- Seals the gap between a cold plate and the heat sink behind it in a thermoelectric chiller. Damp air must not reach the modules there.
- Datum: centre of the sink; u towards the fan, v up.
- Four modules, 40 × 40 × 4 mm, at u = 0, v = ±29 and ±87, set the gap at 4 mm. They need most of the clamping force.
- Their leads leave at u = 20, 16 mm above and below each centre. They are joined in the gap and come out towards the fan at v = 58, where resin is poured round them.
- Sink: u ±50, v ±122. Plate with foam frame: u −50 to 79, v ±122.
- M4 clamping screws at u = ±33, v = 0, ±58, ±116, set in sealant.
- Two hose stems with 12 mm collars, 4 mm high, rise from the plate at u = 62, v = ±102.
- Plate near 10 °C, sink up to about 65 °C.
- One per chiller, 1,500 a year.

Soft closed-cell foam seals uneven faces and leaves most of the clamping force to the modules. It is die-cut from 6 mm sheet, and the sink squeezes it to 4 mm.

- **Outline:** 129 × 244 mm, the full size of plate and frame, so the plate is also covered where it stands out beyond the sink.
- **Module windows:** four of 40 × 40 mm, which also place the modules during assembly.
- **Lead space:** one opening from u = 24 to 48 runs past all four modules, with a 35 mm wide passage from each. Leads and joints lie there without being pinched. The price is that only 2 mm of foam is squeezed under this edge of the sink, so the seal there needs testing.
- **Way out:** a 6 mm slot at v = 58, to be filled with resin.
- **Stem holes:** 11.5 mm, so that they grip the 12 mm collars.
- **Screw holes:** seven of 6 mm. The other three screws cross the lead space, with no foam round them; there only their sealant keeps damp air out.

CAD program (build123d, mm):

```python
"""Rear gasket."""

from build123d import *

ON = (Align.CENTER, Align.CENTER, Align.MIN)
CUT, BOTH = Mode.SUBTRACT, (-1, 1)
T = 1.5
SHELF_Z = 38
DECK_Z = 282
PLATE_Y = (-27, 73)
SEAT_END = 50
CHANNEL_PITCH = 12
PASSES = 18
PORT_Y = 62
MODULE = 40
MODULE_PITCH = 58
LEAD_Z = 16
SINK_W = 100
SINK_H = DECK_Z - SHELF_Z
TIE_Y = 33
LEAD_SLOT_Z = 58
FOAM_RIM = 6
GASKET_T = 6
LEAD_SLOT = (SEAT_END - 2, PLATE_Y[1] + FOAM_RIM), (LEAD_SLOT_Z - 3, LEAD_SLOT_Z + 3)
PORT_Z = CHANNEL_PITCH * (PASSES - 1) / 2
MODULE_ROWS = [MODULE_PITCH * (k - 1.5) for k in range(4)]
TIE_ROWS = [MODULE_PITCH * (k - 2) for k in range(5)]
COLLAR_D = 12


def block(x, y, z, mode=Mode.ADD):
    """A box between limits."""
    with Locations((min(x), min(y), min(z))):
        Box(*(abs(b - a) for a, b in (x, y, z)), align=Align.MIN, mode=mode)


def holes(places, d, depth=3 * T):
    with Locations(*places):
        Hole(d / 2, depth)


def foam_blank(thickness):
    block((-SINK_W / 2, PLATE_Y[1] + FOAM_RIM), (-SINK_H / 2, SINK_H / 2), (0, thickness))
    holes([(s * TIE_Y, z) for s in BOTH for z in TIE_ROWS], 6, thickness)


def make_front_gasket():
    reach = MODULE_ROWS[-1] + MODULE / 2
    with BuildPart() as gasket:
        foam_blank(GASKET_T)
        with Locations(*((0, z) for z in MODULE_ROWS)):
            Box(MODULE, MODULE, GASKET_T, align=ON, mode=CUT)
            block((0, TIE_Y), (-LEAD_Z - 1.5, LEAD_Z + 1.5), (0, GASKET_T), CUT)
        block((MODULE / 2 + 4, SEAT_END - 2), (-reach, reach), (0, GASKET_T), CUT)  # room for the leads
        block(*LEAD_SLOT, (0, GASKET_T), CUT)
    return gasket.part


with BuildPart() as gasket:
    add(make_front_gasket())
    holes([(PORT_Y, s * PORT_Z) for s in BOTH], COLLAR_D - 0.5, GASKET_T)

result = gasket.part
```
